A small housing on the deck of a bartender machine shelters a recorder 75 mm wide, 140 mm deep and 95 mm high, and is open to the front. Please design its side, one flat piece that serves left and right: two per machine, two a year.

Use the deck's top and the housing's rear face as datum, counting forward. The deck is 3 mm thick, with slots for 35 mm tabs that start at 25, 86 and 147 mm. Ahead of the housing it is free to 260 mm. The roof's underside is 110.5 mm up; it is 3 mm thick, ends 164 mm forward, and has notches for 25 mm tabs that start at 22, 70 and 118 mm. The back panel, 3 mm thick and flush with the rear face, has side tabs at 18 to 43 and 67 to 92 mm height.

It carries only the roof.

Both sides come from one drawing, since a flat panel without a front or back face can be turned over. I cut them by laser from 3 mm birch plywood.

The plate is 110.5 mm high. Its top is 164 mm long, like the roof, and its foot runs 43 mm further forward, to 207 mm. The sloping front edge gives the glued foot more length and leaves the housing open to reach into.

Three 35 mm tabs go down through the deck and three 25 mm tabs up through the roof, each as long as the 3 mm sheet is thick, so they end flush. At the rear, two notches take the back panel's tabs; that panel keeps the sides square, which an open front can't do.

The model, in CadQuery:

```python
"""Housing side, drawn flat.

x runs backward from the machine's front, so the housing's rear face is at 265;
y runs up from the underside of the machine's base, so the deck's top is at 88.
"""

import cadquery as cq

T = 3
PLAY = 0.2  # a notch is this much longer than its tab
TAB = 25
DECK_TAB = 35
HEIGHT = 88
UNDER = HEIGHT - T  # the deck's underside
HOUSING_H = 113.5
HOUSING_EAVE = HEIGHT + HOUSING_H - T
HOUSING_TOE, HOUSING_BROW, HOUSING_BACK = 58, 101, 265
HOUSING_DECK_TABS = [(x, UNDER) for x in (83, 144, 205)]
HOUSING_ROOF_TABS = [(x, HOUSING_EAVE) for x in (122, 170, 218)]
HOUSING_BACK_TABS = [(HOUSING_BACK - T, y - PLAY / 2) for y in (106, 155)]


result = (
    cq.Workplane("XY")
    .polyline([(HOUSING_TOE, HEIGHT), (HOUSING_BROW, HOUSING_EAVE), (HOUSING_BACK, HOUSING_EAVE), (HOUSING_BACK, HEIGHT)])
    .close()
    .extrude(T)
    .pushPoints(HOUSING_DECK_TABS)
    .rect(DECK_TAB, T, centered=False)
    .extrude(T)
    .pushPoints(HOUSING_ROOF_TABS)
    .rect(TAB, T, centered=False)
    .extrude(T)
    .pushPoints(HOUSING_BACK_TABS)
    .rect(T, TAB + PLAY, centered=False)
    .cutBlind(T)
)
```
